Someone has to sit in the cab of this toy excavator. The part is a driver with seat and steering wheel, seen through the side windows and the windscreen; it carries no load but its own weight. Measure forward from the cab's back wall (front face) and up from the floor.

- The back wall is 2.5 mm thick. On the cab's centre line it has a slot for a tab 2.5 mm thick and 14 mm high, centred 13.5 mm up. Nothing may stand out behind the wall.
- The front wall's inside face is 81 mm ahead. Above 28 mm it leans back by 26°.
- The roof's underside is 74.5 mm up.
- The side windows show what lies between 33 and 67 mm up.
- The cab is 59.8 mm wide inside.
- It is pushed in by a child before the cab's sides close.
- 20,000 a year.

Nothing here carries load, so looks and price decide: one flat silhouette in printed 2.5 mm card, die cut. Seat, figure and steering wheel are a single piece, which leaves no small figure to lose.

It stands on the cab's centre line and is held by one 14 mm tab in the back wall. The tab ends flush with the wall's rear face. The lower edge runs 2.5 mm above the floor, so the floor can't lift the tab out of line.

The head reaches about 63 mm up, inside the window's height and 11 mm under the roof. The wheel comes about 71 mm forward, still clear of the leaning windscreen. The neck is 10 mm wide, so it won't bend over when a child pushes the piece in by its head.

CAD program (CadQuery, mm):

```python
"""Operator, in side view: x runs rearward, y up, and z = 0 is the cab's centre line.

The back wall (BULKHEAD) has its front face at x = 38.5, and the floor is at y = 58.5.
So a point lies 38.5 - x forward of the wall and y - 58.5 above the floor.
"""

import cadquery as cq

T = 2.5  # printed paperboard
LEAD_IN = 0.3  # lead-in on the corners of a flush tab
BULKHEAD = (39.75, 0, 90)
OPERATOR = [(-30, 61), (38.5, 61), (38.5, 84), (33.5, 84), (33.5, 97, 1.5), (29, 97, 1.5), (28, 88, 1), (14, 88, 1), (15, 104), (19, 110, 3), (20, 121, 6), (6, 122, 5), (3, 112, 2), (5, 104),
            (0, 98, 3), (-6, 91, 2), (-12, 93), (-22, 99, 8), (-33, 95, 3)]
OPERATOR_TABS = [(72, 14)]


def rounded(corners):
    """The face inside the corners."""
    points = [c[:2] for c in corners]
    face = cq.Sketch().polygon(points + points[:1])
    for x, y, *radius in corners:
        if radius:
            face = face.vertices(cq.selectors.NearestToPointSelector((x, y, 0))).fillet(radius[0]).reset()
    return face


operator = cq.Workplane("XY").placeSketch(rounded(OPERATOR)).extrude(T / 2, both=True)
for along, length in OPERATOR_TABS:
    tab = cq.Workplane("XY").box(T, length, T).edges("|Z and >X").fillet(LEAD_IN)
    operator = operator.union(tab.translate((BULKHEAD[0], BULKHEAD[1] + along, 0)))

result = operator
```
